Two hinged leaves close the right-hand end of a test station's low cabinet. Their foam seal needs a continuous flat frame to press on. Rails give it that at top and bottom; this part does so along each hinged side.

- The rails are 40 x 40 mm, and the clear height between them is 771.5 mm.
- A corner post stands beside the opening. The seal, 8 mm wide, is stuck to the frame and runs from 8 to 16 mm away from it.
- The sealing face must be in one plane with the rails' outer faces, which lie 20 mm behind the doors' outer faces. The shut leaf leaves 2 mm there for foam that is 3 mm thick when free.
- Load: the squeezed foam, and part of the bench's 1500 N through the upper rail. Hinges and latches are on other members.
- Indoor laboratory, with occasional splashes.
- 80 a year, one for each hinged side.

What matters here is a flat face level with the rails, because the foam has only 1 mm of squeeze to absorb a step. I use the rails' own section, S235 box 40 x 40 x 3 mm, sawn to 771.5 mm, welded between them and powder coated.

- **Same section:** set in line with the rails, it is flush with them outside and inside without any packing. The joints do need work: the rails' edges are rounded to a radius of 4.5 mm, which leaves a groove across the sealing face at each end of this part. Fill it with weld and grind it flush before coating, or the seal will leak there.
- **Width:** the seal ends 16 mm from the corner post. This part stands against that post, and its 40 mm face is flat from 4.5 to 35.5 mm. That leaves 3.5 mm to spare on the post's side of the foam and 19.5 mm on the other, so a strip stuck on a little off still lies flat. It doesn't help a leaf that hangs off, since the foam stays on the frame.
- **Closed box:** a flat strip would do for the foam's light pressure, but could warp as its ends are welded, or buckle under the bench's load. The box stays straight over this length.

It has plain square ends and no holes, so one piece serves both sides of the opening.

CAD program (build123d, mm):

```python
"""End jamb."""

from build123d import *

X = Vector(1, 0, 0)
Z = Vector(0, 0, 1)
ORIGIN = Vector(0, 0, 0)
BASE_Z = 150
BENCH_Z = 1035
TUBE = 40
TUBE_WALL = 3
BENCH_EDGE = 33.5
BENCH_RAIL_TOP = BENCH_Z - BENCH_EDGE


def plane_at(origin, way=Z, x=None):
    """The plane at origin that faces that way; on an upright one, y is up."""
    if x is None:
        x = X if abs(way.Z) > 0.99 else Z.cross(way)
    return Plane(Vector(origin), x_dir=x, z_dir=way)


def midplane(sketch, half, mode=Mode.ADD):
    """Extrudes a sketch this far to both sides."""
    way = sketch.faces()[0].normal_at()
    return extrude(Pos(way * -half) * sketch, 2 * half, dir=way, mode=mode)


def box_tube(length, way, width=TUBE, height=TUBE, wall=TUBE_WALL):
    """Box section about its middle; width lies level, and along x on a post."""
    with BuildSketch(plane_at(ORIGIN, way)) as section:
        RectangleRounded(width, height, 1.5 * wall)
        RectangleRounded(width - 2 * wall, height - 2 * wall, 0.5 * wall, mode=Mode.SUBTRACT)
    midplane(section.sketch, length / 2)


def plain_tube(length, way, *section):
    with BuildPart() as tube:
        box_tube(length, way, *section)
    return tube.part


result = plain_tube(BENCH_RAIL_TOP - BASE_Z - 2 * TUBE, Z)
```
